- Runs through a hollow robot joint: brings the output's angle to a sensor at the back, and leads the arm's cables through.
- Datum: the stop in the output flange, counted backward.
- Flange: bore 20.04; an M2.5 set screw bears at 1.5.
- Motor shaft: bore 21, from 12.5 to 110, turning round this part at up to 3,000 rpm.
- Magnetic sensor ring: bore 20, 32 outside, from 110.7 to 112.8. It must sit square and must not be disturbed magnetically.
- Sensor board: stands still round this part; bore 25, from 114.5 to 116.1.
- Rear bearing: 20 x 27 x 4, from 116.1 to 120.1.
- Inside: a 0.3 mm liner, and finished leads with plugs up to 10.5 x 6.
- Load: little more than the bearing's drag.
- Comes out backward, with its ring, when the joint is opened.
- 600 a year.

The shaft's bore leaves 21 mm. A tube 20 outside clears it by 0.5 all round, and with a wall of 1 mm the cables get an 18 mm bore. The load is small, so that thin wall is enough.

304 is practically non-magnetic and does not upset the sensor ring, and it stays clean without a coating. The piece is turned from thicker tube, since it needs a collar.

The collar, 22 across and 3 long, lies just behind the ring's place. The ring is bonded against it, so it sits square. The collar ends 0.3 short of the rear bearing, clears the sensor board's bore by 1.5 all round, and does not rub.

From there to the front nothing is thicker than 20, so tube and ring go in from behind and come out the same way. The front end rests on the flange's stop. A flat, 0.3 deep, takes the set screw: its burr cannot jam the tube in its bore, and it sets the angle.

CAD program (OpenSCAD, mm):

```openscad
// Centre tube 25. Its z runs to the front, and the stop in the output flange,
// from which the brief counts backward, lies at z = 55. The output ring is bonded
// against its collar. With the set screw slack, the two draw out backward, and
// free the output flange.

$fn = 96;

CAP_PLATE = 5;
CAP_SPIGOT = 1.5;
ENCODER_ROOM = 8;
BOARD_T = 1.6;
CARRIER_PLATE = 5;
WINDING_ROOM = 1;  // round the end windings
RING_GAP = 0.7;    // before and behind the encoder's rings
TUBE_COLLAR = 2;   // the output ring's shoulder
TUBE_PLAY = 0.3;   // its gap to the tube's bearing
TUBE_FLAT = 0.3;   // the flat for the set screw
PILOT_H = 5;

gear_length = 34;  // silk-hat gear with crossed roller bearing
stack = 13;        // frameless motor
winding = 5.5;
flange = 7;        // housing
tube = 20;
brake = 19;
out_height = 10;   // output flange

wall = 1;
chamfer = 0.3;

stack_front = -WINDING_ROOM - winding;
stack_back = stack_front - stack;
barrel_end = stack_back - winding - WINDING_ROOM - CAP_SPIGOT;
cap_back = barrel_end - CAP_PLATE;
brake_back = cap_back - brake;
reader = brake_back - ENCODER_ROOM;
carrier = reader - BOARD_T;
gear_top = flange + gear_length;
face = gear_top + out_height;
flange_top = face + PILOT_H;
tube_front = flange_top - 1;
tube_back = carrier - CARRIER_PLATE;

// z of the two encoder rings' magnetic tracks.
ring_face = reader + 1 + RING_GAP;

// The half section, as radius and z.
module tube_outline() {
    r = tube / 2;
    bore = r - wall;
    collar = r + TUBE_COLLAR / 2;
    low = carrier + TUBE_PLAY;
    polygon([
        [bore, tube_back + chamfer],
        [bore + chamfer, tube_back],
        [r - chamfer, tube_back],
        [r, tube_back + chamfer],
        [r, low],
        [collar, low],
        [collar, ring_face],
        [r, ring_face],
        [r, tube_front - chamfer],
        [r - chamfer, tube_front],
        [bore + chamfer, tube_front],
        [bore, tube_front - chamfer]
    ]);
}

difference() {
    rotate_extrude() tube_outline();
    translate([TUBE_FLAT - tube / 2 - 2, -tube / 2, face])
        cube([2, tube, PILOT_H]);
}
```
